To make a toy robot's head sway as it walks, something has to take the movement of a shoulder peg to the neck, and give way when a child turns the head by hand. The neck is an 18 mm tube with a rubber ring that stands 18.7 mm across when free; round it, 4.35 mm of height is open between a shelf and the neck's flange, and chest webs stand 11.58 mm to the left and right of the axis, beginning 5.6 mm ahead of it and behind it. The peg, of acetal like the neck, points at the neck from the left, ends 21 mm from the axis with its centre 3.55 mm above the shelf, and moves 1.9 mm forward and back. It is 2.4 mm thick at its tip and 2.45 mm at 23 mm from the axis; from 26.2 mm outward it is a block 4.8 mm wide. Under it, a clutch spring and its washer reach 0.25 mm above the shelf. The neck goes in last, turned in by 20° about that peg. The ring slips at about 0.05 N m, and 100,000 a year are needed.

A ring on the neck with a fork for the peg does the job. I mould it in acetal, which slides well on the ABS shelf. Neck and peg are acetal too, a pair that squeaks and wears when dry, so the fork's slot is to be greased at assembly, as the rubber ring is.

The bore is 18.2 mm at its waist and squeezes the rubber by 0.25 mm on each side. That friction carries the head along and slips under a hand. Outside, the ring is 23 mm across, which clears the webs' nearest corners by 1.4 mm, and 4 mm high.

The fork reaches 25 mm out. It is narrowest at 23 mm, with 2.74 mm for the peg's 2.45 mm, and there the peg's 1.9 mm, less 0.15 mm of play, turns the collar by about 4.4°. On both sides of that waist the slot flares by more than 20°, so the neck can be swung in at assembly.

Before the ring slips, the fork sees at most 0.05 / 0.023 = 2.2 N. The tines are 1.3 mm thick at the root, which gives about 7 MPa.

The model, in build123d:

```python
"""Neck collar. z runs up the neck's axis and counts from the floor under the robot: the shelf lies at 183.85, and the collar is drawn 0.25 above it.
x points to the robot's left, -y to its front."""

import math
from functools import cache
from build123d import *

CORE_DRAFT = 0.6
LEAN = math.tan(math.radians(CORE_DRAFT))
NECK = 18
NECK_FLANGE = 23
COLLAR_Z = 184.1
COLLAR_H = 4
COLLAR_FORK = 23
CUT = Mode.SUBTRACT


def point(axis, t, u, v):
    """t along the axis; u and v are the other two of x, y and z, in that order."""
    return Vector(*{"x": (t, u, v), "y": (u, t, v), "z": (u, v, t)}[axis])


def rod(axis, d, start, end, at=(0, 0), draft=0.0):
    """A round bar, d across at start, that grows by draft toward end."""
    plane, length = Plane(point(axis, start, *at), z_dir=point(axis, end - start, 0, 0)), abs(end - start)
    return Solid.make_cone(d / 2, d / 2 + length * math.tan(math.radians(draft)), length, plane) if draft else Solid.make_cylinder(d / 2, length, plane)


def outline(axis, t, corners, grow=0.0, r=0.0):
    """A polygon across the axis, grown all round, with corners of radius r."""
    corners = [Vector(*c) for c in corners]
    turn = math.copysign(1, sum(a.cross(b).Z for a, b in zip(corners, corners[1:] + corners[:1])))
    marks = []
    for a, b, c in zip(corners[-1:] + corners, corners, corners[1:] + corners[:1]):
        p, q = (b - a).normalized(), (c - b).normalized()
        b = b + Vector(p.Y + q.Y, -p.X - q.X) * (turn * grow / (1 + p.dot(q)))
        radius, half = r + grow * turn * math.copysign(1, p.cross(q).Z), math.radians(p.get_angle(q) / 2)
        back = radius * math.tan(half)
        marks.append([point(axis, t, m.X, m.Y) for m in ((b - p * back, b + (q - p).normalized() * (radius / math.cos(half) - radius), b + q * back) if r else (b,))])
    return Wire([e for m, following in zip(marks, marks[1:] + marks[:1]) for e in [Edge.make_three_point_arc(*m) for _ in m[2:]] + [Edge.make_line(m[-1], following[0])]])


def prism(axis, corners, start, end, draft=0.0, r=0.0, grow=0.0):
    """A polygon drawn from start to end; it grows by draft on the way."""
    first = outline(axis, start, corners, grow, r)
    if not draft:
        return Solid.extrude(Face(first), point(axis, end - start, 0, 0))
    return Solid.make_loft([first, outline(axis, end, corners, grow + abs(end - start) * math.tan(math.radians(draft)), r)], ruled=True)


def turned(axis, profile, at=(0, 0)):
    """A profile of (radius, place along the axis), turned about the axis."""
    face = Face(Wire.make_polygon([point(axis, t, at[0], at[1] + r) for r, t in profile]))
    return Solid.revolve(face, 360, Axis(point(axis, 0, *at), point(axis, 1, 0, 0)))


def bore(d, start, end, at=(0, 0), axis="x", waist=0.0, draft=LEAN, lead=0.3, land=0.0):
    """A through bore with a lead-in at each end, d across at its waist, where the two core pins meet; each pin is straight for land."""
    a, b = (d / 2 + (abs(t - waist) - land) * draft for t in (start, end))
    middle = [(d / 2, t) for t in sorted({waist - land, waist + land})] if draft else []
    return turned(axis, ((0, start), (a + lead, start), (a, start + lead), *middle, (b, end - lead), (b + lead, end), (0, end)), at)


@cache
def make_neck_collar():
    x, gap, r, middle = COLLAR_FORK, 1.37, NECK / 2 + 0.1, COLLAR_Z + COLLAR_H / 2
    fork = ((r + 1, 4.2), (x + 2, 3.7), (x + 2, gap + 0.85), (x, gap), (x - 2.8, gap + 1.15))  # flared, so that the head can be swung in
    with BuildPart() as part:
        add([rod("z", NECK_FLANGE, middle, z, draft=-1) for z in (COLLAR_Z, COLLAR_Z + COLLAR_H)])
        add(prism("z", (*fork, *((u, -v) for u, v in fork[::-1])), COLLAR_Z + 1.1, COLLAR_Z + COLLAR_H))
        add(bore(2 * r, COLLAR_Z, COLLAR_Z + COLLAR_H, axis="z", waist=middle), mode=CUT)
    return part.part


result = make_neck_collar()
```
